- Long side member of a toy car that a child builds from blocks and takes apart again; one on each side, 100,000 a year.
- Measured from the first pin along the beam, pins enter at 0, 8, 16, 40, 56, 64, 80 and 112 mm. Other builds may use any 8 mm step between.
- Pins come from either side. They are 4.8 mm thick, with a 5.9 mm collar that reaches 0.65 mm into the beam. A sprung lip, 5.4 mm over its crests, opens 7.35 mm from the joint face, which lies 0.1 mm outside the beam.
- Neighbouring blocks lie on an 8 mm grid above, below and on both sides, so the beam has 8 × 8 mm.
- Half built, it may be held at its end pins alone while a child presses on its middle with 30 N, square to the pins.
- Indoor use, many rebuilds.

Eight pin positions are given, but a block that serves other builds needs a hole at every step, so there are fifteen at 8 mm. The section is 7.4 × 7.8 mm, which leaves play in the 8 mm grid.

Each hole is 4.9 mm at its narrowest, with a counterbore of 6.2 × 0.8 mm at both ends. One takes the collar; in the other the lip springs open. Both ends are alike, so the beam fits either way round.

Injection-moulded ABS is stiff and holds the hole size. The mould parts in the middle of the thickness, and outside and holes have 1° of draft from there. Solid plastic between the holes would sink, so pockets leave side walls of about 1.1 mm, a 1.6 mm rib and a 1.8 mm web. The pockets are 3 mm deep, and straight walls would drag on their cores as the beam leaves the mould. So they have 1° of draft too, narrowing by 0.05 mm a side from mouth to web, where the rib is 1.7 mm thick.

Held at its ends, the beam sees 30 × 112 / 4 = 840 N mm. At a hole the section modulus is about 44 mm³, which gives 19 MPa, half of what ABS takes.

CAD program (CadQuery, mm):

```python
"""Beam 15."""

from math import radians, tan
import cadquery as cq

PITCH = 8
BEAM_W = 7.4
BEAM_T = 7.8
HOLE_D = 4.9
RECESS_D = 6.2  # counterbore for a pin's collar or lip
RECESS_H = 0.8
END_PLAY = 0.1  # a block ends this far inside its cell of the grid
DRAFT = 1
POCKET_WALL = 1.1
POCKET_RING_D = 7.3
POCKET_RIB = 1.6
POCKET_WEB = 1.8


def turned(profile, points):
    """A profile of (r, z) points revolved about z, at each of the points."""
    solid = cq.Workplane("XZ").polyline(profile).close().revolve(360, (0, 0), (0, 1)).val()
    return cq.Workplane("XY").pushPoints(points).eachpoint(lambda loc: solid.moved(loc))


def pin_holes(points, length=BEAM_T):
    """The upper half of the room of pin holes along z: narrowest in their middle, counterbored at the end."""
    end, step, lean = length / 2 + END_PLAY, length / 2 - RECESS_H, tan(radians(DRAFT))
    half = [(0, end), (RECESS_D / 2, end), (RECESS_D / 2 - (end - step) * lean, step), (HOLE_D / 2 + step * lean, step)]
    return turned([*half, (HOLE_D / 2, 0), (0, 0)], points)


def pockets(points, length, thickness=BEAM_T):
    """The upper pockets on both sides of the rib, between the rings around the holes."""
    mouth, web = thickness / 2, POCKET_WEB / 2
    inner, outer, ring = POCKET_RIB / 2, BEAM_W / 2 - POCKET_WALL, POCKET_RING_D / 2
    lean = (mouth - web) * tan(radians(DRAFT))  # the pockets narrow from mouth to web, so that they leave their cores
    strips = (
        cq.Workplane("YZ")
        .polyline([(inner, mouth), (outer, mouth), (outer - lean, web), (inner + lean, web)])
        .close()
        .extrude(length)
        .mirror("XZ", union=True)
    )
    return strips.cut(turned([(0, web), (ring + lean, web), (ring, mouth), (0, mouth)], points))


count = 15

holes = [(k * PITCH, 0) for k in range(count)]
length = (count - 1) * PITCH

result = (
    cq.Workplane("XY")
    .center(length / 2, 0)
    .slot2D(length + BEAM_W, BEAM_W)
    .extrude(BEAM_T / 2, taper=DRAFT)
    .cut(pockets(holes, length))
    .cut(pin_holes(holes))
    .mirror("XY", union=True)
)
```
